Crews change a drone's two battery packs in the field without tools, by sliding them out together on this tray. Each pack is 91 x 206 x 122 mm and 4.9 kg; they stand side by side, 1 mm apart, on a 2 mm mat, held by two straps 25 mm wide at y = ±76. From the middle of the box floor, with y toward the door, two fixed studs stand at (±69, -115), with 8 mm necks and 1.8 mm under their heads. M4 thumb screws go into the floor at (±69, 134). The end walls are at y = ±150.5, and rods leave 193 mm of width between them. 60 a year, with no tooling budget.

The far end of the tray can't be reached through the door, so it hooks itself in. Two forks, 8.6 mm wide with flared mouths, slide round the studs' necks. The sheet is 1.5 mm thick, which leaves 0.3 mm under the heads. Only the two screws by the door need a hand.

5052 aluminium, laser cut and bent, gives bottom, walls and handle from one blank. Side flanges 26 mm high and a front stop 22 mm high locate the packs. The flanges stand 1.5 mm off the packs, the thickness of a strap, so the straps run down inside and leave through 30 x 4 mm slots. Outside the flanges the tray is 189 mm wide, which leaves room for the strap ends between the rods.

The rear stop rises to 50 mm and is bent over by 34 mm as a handle, with a 64 x 18 mm slot for the fingers. It ends 13 mm before the door.

CAD program (build123d, mm):

```python
"""Pack tray. The packs are strapped to it on the bench. It slides in under two studs and is screwed down at the rear; its rear stop is bent over as a handle."""

from build123d import *

CLEAR = {3: 3.4, 4: 4.5, 5: 5.5, 6: 6.6}
SHEET_T = 1.5
BEND_R = 1.5
PACK = (91, 206, 122)
PACK_GAP = 1
STRAP_W, STRAP_T, STRAP_YS = 25, 1.5, (-76, 76)
SLED_SIDE, SLED_TAB, SLED_GRIP = (190, 26), (90, 22), (50, 34)  # the pack tray's flanges and front stop: length, height; its handle: height, reach
SLED_STRIP, SLED_ENDS, SLED_SLOT, STRAP_Z = (50, 88), (-125, 146), (64, 18), 16
SLED_SCREWS, SLED_STUDS = [(-69, 134), (69, 134)], [(-69, -115), (69, -115)]
STUD_NECK = 8
STUD_PLAY = 0.3


def outline(points, plane=Plane.XY):
    """A sketch through points; a third number rounds that corner."""
    with BuildSketch(plane) as sketch:
        with BuildLine():
            Polyline([p[:2] for p in points], close=True)
        make_face()
        for x, y, radius in (p for p in points if len(p) > 2):
            fillet(sketch.vertices().sort_by_distance((x, y, 0))[0], radius)
    return sketch.sketch


PACK_HALF = PACK[0] + PACK_GAP / 2
SLED_HALF, SLED_STOP = PACK_HALF + STRAP_T, (PACK[1] + PACK_GAP) / 2  # inside the tray's flanges
STRAP_SLOT = (STRAP_W + 5, 4)


def sled_sketch():
    """The flat bottom of the pack tray: forks at the front, screw holes at the rear."""
    (inner, outer), (front, rear), tab, side = SLED_STRIP, SLED_ENDS, SLED_TAB[0] / 2, SLED_SIDE[0] / 2
    edge, end, relief = SLED_HALF - BEND_R, SLED_STOP - BEND_R, SLED_STOP - 2 * BEND_R - SHEET_T
    half = [(tab, -end), (tab, -relief, 1), (inner, -relief, 1), (inner, front, 4), (outer, front, 4), (outer, -side), (edge, -side),
            (edge, side), (outer, side), (outer, rear, 4), (inner, rear, 4), (inner, relief, 1), (tab, relief, 1), (tab, end)]
    bottom, fork = outline(half + [(-x, *rest) for x, *rest in half[::-1]]), STUD_NECK + 2 * STUD_PLAY
    mouths = [outline([(x - fork, front), (x + fork, front), (x, front + fork)]) for x, _ in SLED_STUDS]
    with BuildSketch() as sketch:
        add(bottom)
        for (x, y), mouth in zip(SLED_STUDS, mouths):
            add(mouth, mode=Mode.SUBTRACT)
            with Locations((x, front)):
                SlotCenterToCenter(2 * (y - front), fork, rotation=90, mode=Mode.SUBTRACT)
        with Locations(*SLED_SCREWS):
            Circle(CLEAR[4] / 2, mode=Mode.SUBTRACT)
    return sketch.sketch


t, bend, (grip_h, grip_l) = SHEET_T, BEND_R + SHEET_T, SLED_GRIP
flange = lambda at, height: [(at - BEND_R - 1, 0), (at + t, 0, bend), (at + t, height), (at, height), (at, t, BEND_R), (at - BEND_R - 1, t)]
handle = flange(SLED_STOP, grip_h)
handle[2:4] = [(SLED_STOP + t, grip_h - t, BEND_R), (SLED_STOP + grip_l, grip_h - t), (SLED_STOP + grip_l, grip_h), (SLED_STOP, grip_h, bend)]
mirrored = lambda points: [(-x, *rest) for x, *rest in points]
with BuildPart() as tray:
    extrude(sled_sketch(), t, dir=(0, 0, 1))
    for points in (flange(SLED_HALF, SLED_SIDE[1]), mirrored(flange(SLED_HALF, SLED_SIDE[1]))):
        extrude(outline(points, Plane.XZ), SLED_SIDE[0] / 2, both=True)
    for points in (handle, mirrored(flange(SLED_STOP, SLED_TAB[1]))):
        extrude(outline(points, Plane.YZ), SLED_TAB[0] / 2, both=True)
    with BuildSketch(Plane.YZ):
        with Locations(*[(y, STRAP_Z - STRAP_SLOT[1] / 2) for y in STRAP_YS]):
            SlotOverall(*STRAP_SLOT)
    extrude(amount=SLED_HALF + t, both=True, mode=Mode.SUBTRACT)
    with BuildSketch(Plane.XY.offset(grip_h)):
        with Locations((0, SLED_STOP + (grip_l + bend) / 2)):
            SlotOverall(*SLED_SLOT)
    extrude(amount=-t, mode=Mode.SUBTRACT)

result = tray.part
```
